- Keeps a strain wave gear's wave generator at its distance from the front motor bearing, and passes the gear's thrust to that bearing's inner ring.
- Datum: the inner ring's front face.
- The wave generator's hub ends 25.5 mm in front of it; the hub is 45 mm across there.
- Motor shaft: 40.01 mm across, from the datum to 25 mm in front, then stepped down to 39.04.
- Inner ring: 40 mm bore, about 46 mm across. The seal beside it must not be touched.
- A housing bore of 49.6 mm stands still round the front of the bearing.
- Load: about 4 kN once, when the wave generator is pressed home; then the gear's thrust. Speed up to 2,020 rpm.
- Greased; 200 a year.

The pressing force decides the section, not the running load. A ring of 40.1 mm bore and 42.4 mm outside has 110 mm² at its chamfered ends, so 4 kN make 36 MPa. C45 takes that without hardening.

The outside diameter keeps the ring on the bearing's inner ring, well short of the seal, and 3.6 mm inside the standing housing. The bore slides over the shaft with 0.09 mm of play.

The length is 25.5 mm, half a millimetre more than the shaft's thick part. The wave generator therefore meets the spacer before it meets the step, and the bearing is really clamped. Both ends are turned square, as they set the gear's depth, and the bore's edges are broken by 0.2 mm so that no burr holds the ring off its faces. The outer edges are broken by 0.1 mm, as they too lie on the hub and the inner ring, where a burr would tilt the ring.

CAD program (FreeCAD, mm):

```python
"""Large shaft spacer. The wave generator is pressed home on it, and clamps the front bearing against the shaft's collar: that bearing takes the gear's thrust both ways.

z = 0 is the joint's coupling face. The datum, the inner ring's front face, lies at z = 64, and the wave generator in front of it, at lower z."""

from math import dist
import FreeCAD as App
import Part
from FreeCAD import Vector

SPIGOT_PLAY = 0.1
BEARING_LIP = 1
SHAFT_COLLAR = 1.2


class JointSize:
    """One size of joint. z runs along its axis from the coupling face to the cap; the side port looks along x."""

    def __init__(self, spigot_l, web, gear, gear_l, bearing):
        self.bearing = bearing
        self.web_z = spigot_l + 0.5
        self.gear_z = self.web_z + web
        self.bulkhead_z = self.gear_z + gear_l
        self.nose_z = self.gear_z + 1.5
        self.cam_z = self.nose_z + gear / 2
        self.bearing_z = self.bulkhead_z + BEARING_LIP


LARGE = JointSize(spigot_l=13.5, web=7, gear=32, gear_l=42, bearing=(40, 52, 7))


def chamfered(corners):
    """The points of a half section whose corners are (r, z) or (r, z, chamfer)."""
    points = []
    for k, (r, z, *size) in enumerate(corners):
        for other in (corners[k - 1], corners[(k + 1) % len(corners)]) if size else ():
            share = size[0] / dist((r, z), other[:2])
            points.append((r + (other[0] - r) * share, z + (other[1] - z) * share))
        if not size:
            points.append((r, z))
    return points


def shaft_spacer_section(size):
    bore, r = (size.bearing[0] + SPIGOT_PLAY) / 2, size.bearing[0] / 2 + SHAFT_COLLAR
    return [(bore, size.cam_z, 0.2), (r, size.cam_z, 0.1), (r, size.bearing_z, 0.1), (bore, size.bearing_z, 0.2)]


size = LARGE
corners = shaft_spacer_section(size)

points = [Vector(r, 0, z) for r, z in chamfered(corners)]
section = Part.Face(Part.makePolygon(points + points[:1]))
body = section.revolve(Vector(0, 0, 0), Vector(0, 0, 1), 360)

result = body
Part.show(result)
```
